All lines enter the robot through one panel at the rear of its pedestal; please design that panel. Take the centre of the opening as datum. The window is 236 x 98 mm, in a recess 274 x 136 mm, 4.7 mm deep at the top and 7.5 mm at the bottom, with a seal 1.6 mm thick when squeezed. The recess has corners of 11 mm radius, and six M4 threads in its floor take the panel: four on 254 x 116 mm, one 58 mm straight above the datum and one 58 mm straight below it. The panel may stand 4 mm proud at most.

It carries two size 16B sockets, each needing a 35 x 82 mm opening and four M4 screws on 32 x 103 mm. It also carries an M14 air union, four 12 mm brake release buttons, and behind it a 104 x 62 mm circuit board with holes on 94 x 52 mm. Plugs are pulled by hand, often roughly. Fitters draw the panel off with its lines attached. Dusty hall, 120 a year.

Plugs are pulled hard here, so the panel is 6 mm 5052-H32 sheet, 272 x 134 mm. With the seal it takes 7.6 mm, so it lies level with the cast face at the bottom and stands about 3 mm proud at the top. It is laser-cut, then countersunk, tapped and tumbled.

The sockets stand side by side at the left, 52 mm apart. Their screws lie 51.5 mm from the centre line, beyond the window's edge at 49 mm, where a nut would have no room. The sheet is therefore tapped M4, with 6 mm of thread. The air union and the four buttons, 24 mm apart, form a row at the upper right. The board hangs below that row on four standoffs pressed into 4.2 mm holes, so it comes off with the panel. Six countersunk M4 screws hold the panel at its corners and the middle of its long sides.

CAD program (FreeCAD, mm):

```python
"""Connector plate."""

import FreeCAD as App
import Part
from FreeCAD import Vector


def grid(across, high, centre=(0, 0)):
    """The four corners of a rectangle."""
    return [(centre[0] + i * across / 2, centre[1] + j * high / 2) for i, j in ((1, 1), (-1, 1), (-1, -1), (1, -1))]


CLEARANCE = {3: 3.4, 4: 4.5, 5: 5.5, 6: 6.6, 8: 9, 10: 11, 12: 13.5, 16: 18}
SUNK_HEAD = 2.24  # a countersunk head, in thread diameters
PANEL_T = 6  # sheet of the connector plate
REAR_COVER = (272, 134)
COVER_R = 10
REAR_SCREWS = (4, grid(254, 116) + [(0, 58), (0, -58)])  # thread, places
SOCKETS = [(-92, 0), (-40, 0)]  # two bulkhead housings, size 16B
SOCKET_CUT = (35, 82)
SOCKET_HOLES = (32, 103)
SOCKET_SCREWS = (4, [p for at in SOCKETS for p in grid(*SOCKET_HOLES, at)])  # tapped right through
AIR_INLET = (6, 34)
BULKHEAD_HOLE = 14.5
BUTTONS = [(32 + 24 * k, 34) for k in range(4)]
BUTTON_HOLE = 12.4
BOARD_AT = (58, -14)
BOARD_HOLES = grid(94, 52, BOARD_AT)
STANDOFF_D = 4.2


def box(across, high, radius, centre=(0, 0)):
    """A rounded rectangle, as thick as the panel."""
    body = Part.makeBox(across, high, PANEL_T, Vector(centre[0] - across / 2, centre[1] - high / 2, 0))
    return body.makeFillet(radius, [e for e in body.Edges if e.BoundBox.ZLength > PANEL_T / 2])


def holes(places, d, lead=0):
    """Cutters for holes through the panel, with a lead-in at the upper mouth."""
    cutters = []
    for x, y in places:
        cutters.append(Part.makeCylinder(d / 2, PANEL_T - lead, Vector(x, y, 0)))
        if lead:
            cutters.append(Part.makeCone(d / 2, d / 2 + lead, lead, Vector(x, y, PANEL_T - lead)))
    return cutters


size, places = REAR_SCREWS
cutters = holes(places, CLEARANCE[size], lead=(SUNK_HEAD * size - CLEARANCE[size]) / 2 + 0.02)
for at in SOCKETS:
    cutters.append(box(*SOCKET_CUT, 3, at))
size, places = SOCKET_SCREWS
cutters += holes(places, size)
cutters += holes([AIR_INLET], BULKHEAD_HOLE)
cutters += holes(BUTTONS, BUTTON_HOLE)
cutters += holes(BOARD_HOLES, STANDOFF_D)

plate = box(*REAR_COVER, COVER_R).cut(cutters)

result = plate
Part.show(result)
```
